To report a steering angle, a 25 mm vertical shaft must turn an absolute encoder exactly one to one. The encoder's shaft stands 60 mm away with an equal pulley, and a closed GT2 belt, 2 mm pitch, 6 mm wide and 232 mm long, joins them. This part is the pulley on the steering shaft.

Take the top of the set collar below it as zero. The belt's middle runs at 10.7 mm, and a shelf begins at 17.2 mm. Two plates stand 27 mm from the shaft's axis. The load is only the encoder's friction, but the pulley must not creep round on the shaft. It works outdoors in dust; 20 a year.

The belt fixes the tooth count: (232 - 2 x 60) / 2 = 56 teeth, about 35 mm across.

With so little torque, plastic will do. PA12 sintered from powder gives clean teeth without supports, and the 25.2 mm bore comes out in the same step. About 4 mm of wall remains under the teeth.

Below the 7 mm track sits a hub of 40 mm, 7 mm high. Its top face is also the belt's lower flange; a 1.5 mm rim of the same diameter closes the top. Both stand 2.4 mm above the track, more than the belt's 1.4 mm. The whole is 15.5 mm high, inside the 17.2 mm available, and its 20 mm radius clears the plates.

A set screw in the hub keeps it from creeping. Threads cut in nylon would wear out, so the radial hole widens to 4 mm for an M3 metal insert.

The part in FreeCAD (millimetres):

```python
"""Shaft pulley. z = 0 is its underside, 0.2 mm above the top of the set collar."""

import math
import FreeCAD as App
import Part
from FreeCAD import Vector

X = Vector(1, 0, 0)
Z = Vector(0, 0, 1)
STEM_D = 25
PULLEY_TEETH = 56
PULLEY_HUB_D = 40
BELT_PITCH = 2


def pulley_radius(teeth):
    return round(teeth * BELT_PITCH / math.pi / 2 - 0.254, 2)


teeth = PULLEY_TEETH
bore = STEM_D + 0.2
hub = PULLEY_HUB_D
with_insert = True

r = pulley_radius(teeth)
groove = Part.makeCylinder(0.58, 7, Vector(r - 0.15, 0, 7))
grooves = [groove.rotated(Vector(0, 0, 0), Z, i * 360 / teeth) for i in range(teeth)]
p = Part.makeCylinder(r, 7, Vector(0, 0, 7)).cut(grooves)

p = p.multiFuse([
    Part.makeCylinder(hub / 2, 7),
    Part.makeCylinder(hub / 2, 1.5, Vector(0, 0, 14)),
]).removeSplitter()

p = p.cut(Part.makeCylinder(bore / 2, 16))
p = p.cut(Part.makeCylinder((3.2 if with_insert else 3) / 2, hub, Vector(0, 0, 3.5), X))
if with_insert:
    p = p.cut(Part.makeCylinder(4 / 2, 5, Vector(hub / 2 - 4.2, 0, 3.5), X))

result = p
Part.show(result)
```
